The last gear in the drive of a toy's spinning light ring also sets where the ring parks. Axial positions count from the toy's centre, + toward one shaft end.
- Driven by a nylon 10-tooth pinion: module 0.5, 20 degrees, profile shift +0.3, 14.5 mm away, from -2.5 to +5.05. The ratio is 4.8.
- Two shaft halves plug in from either side: D section, 4 mm, flat 1.5 from the axis. They stop at ±0.45.
- It runs in two fixed cheeks with 6.15 mm bores, from ±5.15 outward to at least ±6.25. On the + side a sensor begins at 8.8.
- A pawl from -0.7 to +2.1 must meet a stop 7.5 mm from the axis, at two angles: 90 and 180 degrees anticlockwise from the D flat, seen from the + end.
- Torque 18 mN m stalled; 0.6 N m on a stop if the parked ring is forced.
- 500 rpm; 100,000 a year.

The ratio calls for 48 teeth, and the fixed distance for a profile shift of -0.3, which makes the gear 24.7 mm across. I mould it in acetal: it runs well on nylon, and the hub can serve as its own journal.

The teeth are 2.1 mm wide, from 2.6 to 4.7. Inside the rim the web is 0.9 mm, with three 6 mm windows to save mass. Two full-depth spokes, 5 mm wide, stand behind the stops.

The stops are 4 mm pins, 3 mm long, cored to 2 mm so that they don't sink. Forcing the ring puts 600 / 7.5 = 80 N on one. Acting 1.75 mm from the face on a section modulus of 5.9 mm³, that gives 24 MPa, well within acetal.

The hub is 6 mm where it runs in the cheeks and reaches ±8. The D bores are 0.04 mm tight, and a 0.9 mm web between them stops both shaft halves.

CAD program (CadQuery, mm):

```python
"""Output gear."""

import math
import cadquery as cq

DRAFT = 0.55
RIB_ROOT = 1.1
PRESS = 0.04
SPIGOT_D, SPIGOT_FLAT = 4, 1.5  # fits the D hole of a 12 mm rotary position sensor
MODULE, SHIFT, BACKLASH = 0.5, 0.3, 0.1
Z_OUT = 48
GEAR_FACE, GEAR_WEB, GEAR_RIM_R, GEAR_SPOKE_W, GEAR_WINDOW_R, GEAR_WINDOW_D = (2.6, 4.7), 0.9, 10.3, 5, 6.8, 6
JOURNAL_D = 6
GEAR_HUB_END = 8
GEAR_HUB_WEB = 0.9
CHEEK_Y = 5.15
STOP_PIN_R, STOP_PIN_D, STOP_PIN_L, STOP_PIN_CORE_D = 7.5, 4, 3, 2


def tan(degrees):
    return math.tan(math.radians(degrees))


STOP_PINS = [(STOP_PIN_R, 0), (0, STOP_PIN_R)]  # the first parks the ring level, the second upright


def post(at, d, root, tip, draft=DRAFT):
    """A drafted round post or core pin, d across at its tip."""
    wide = d / 2 + abs(tip - root) * tan(draft)
    cone = cq.Solid.makeCone(wide, d / 2, abs(tip - root), cq.Vector(*at, root), cq.Vector(0, 0, tip - root))
    return cq.Workplane(obj=cone)


def teeth(count, shift, z):
    """A 20 degree involute gear, with a tooth on +x."""
    pitch_r, pressure = MODULE * count / 2, math.radians(20)
    base, tip, root = pitch_r * math.cos(pressure), pitch_r + MODULE * (1 + shift), pitch_r - MODULE * (1.25 - shift)
    involute = lambda a: math.tan(a) - a
    half = lambda r: ((MODULE * (math.pi / 2 + 2 * shift * math.tan(pressure)) - BACKLASH / 2) / (2 * pitch_r)
                      + involute(pressure) - involute(math.acos(min(base / r, 1))))
    at = lambda r, a: (r * math.cos(a), r * math.sin(a))
    radii = [root + (tip - root) * k / 4 for k in range(5)]
    step = 2 * math.pi / count
    outline = cq.Workplane("XY", origin=(0, 0, z)).moveTo(*at(root, -half(root)))
    for k in range(count):
        mid = k * step
        rising = [at(r, mid - half(r)) for r in radii]
        falling = [at(r, mid + half(r)) for r in reversed(radii)]
        outline = (
            outline.spline(rising[1:], includeCurrent=True)
            .lineTo(*falling[0])
            .spline(falling[1:], includeCurrent=True)
            .threePointArc(at(root, mid + step / 2), at(root, mid + step - half(root)))
        )
    return outline.close()


def d_shape(z, more):
    """The D section of the shaft halves' ends, larger by more; its flat faces -y."""
    r, flat = (SPIGOT_D + more) / 2, SPIGOT_FLAT + more / 2
    x = math.sqrt(r**2 - flat**2)
    return cq.Workplane("XY", origin=(0, 0, z)).moveTo(-x, -flat).threePointArc((0, r), (x, -flat)).close()


def make_output_gear():
    low, high = GEAR_FACE
    part = teeth(Z_OUT, -SHIFT, low).extrude(high - low)

    # a full spoke stays behind each stop pin
    floor = cq.Workplane("XY", origin=(0, 0, low + GEAR_WEB))
    recess = floor.circle(GEAR_RIM_R).extrude(high - low)
    recess = recess.cut(floor.rect(2 * STOP_PIN_R, GEAR_SPOKE_W, centered=(False, True)).extrude(high - low))
    recess = recess.cut(floor.rect(GEAR_SPOKE_W, 2 * STOP_PIN_R, centered=(True, False)).extrude(high - low))
    part = part.cut(recess)

    windows = cq.Workplane("XY").polarArray(GEAR_WINDOW_R, 155, 140, 3).circle(GEAR_WINDOW_D / 2).extrude(2 * high)
    part = part.cut(windows)

    for end in (GEAR_HUB_END, -GEAR_HUB_END):
        part = part.union(post((0, 0), JOURNAL_D - 2 * (GEAR_HUB_END - CHEEK_Y - RIB_ROOT / 2) * tan(DRAFT), low, end))
    for at in STOP_PINS:
        part = part.union(post(at, STOP_PIN_D - 0.04, low, low - STOP_PIN_L))
        part = part.cut(post(at, STOP_PIN_CORE_D, high, low - STOP_PIN_L + GEAR_WEB))
    for way in (1, -1):
        part = part.cut(d_shape(way * GEAR_HUB_WEB / 2, -PRESS).extrude(way * GEAR_HUB_END))

    return (
        part.faces("<Z or >Z")
        .edges()
        .filter(lambda e: e.BoundingBox().xmax < SPIGOT_D / 2)
        .chamfer(0.25)
    )


result = make_output_gear()
```
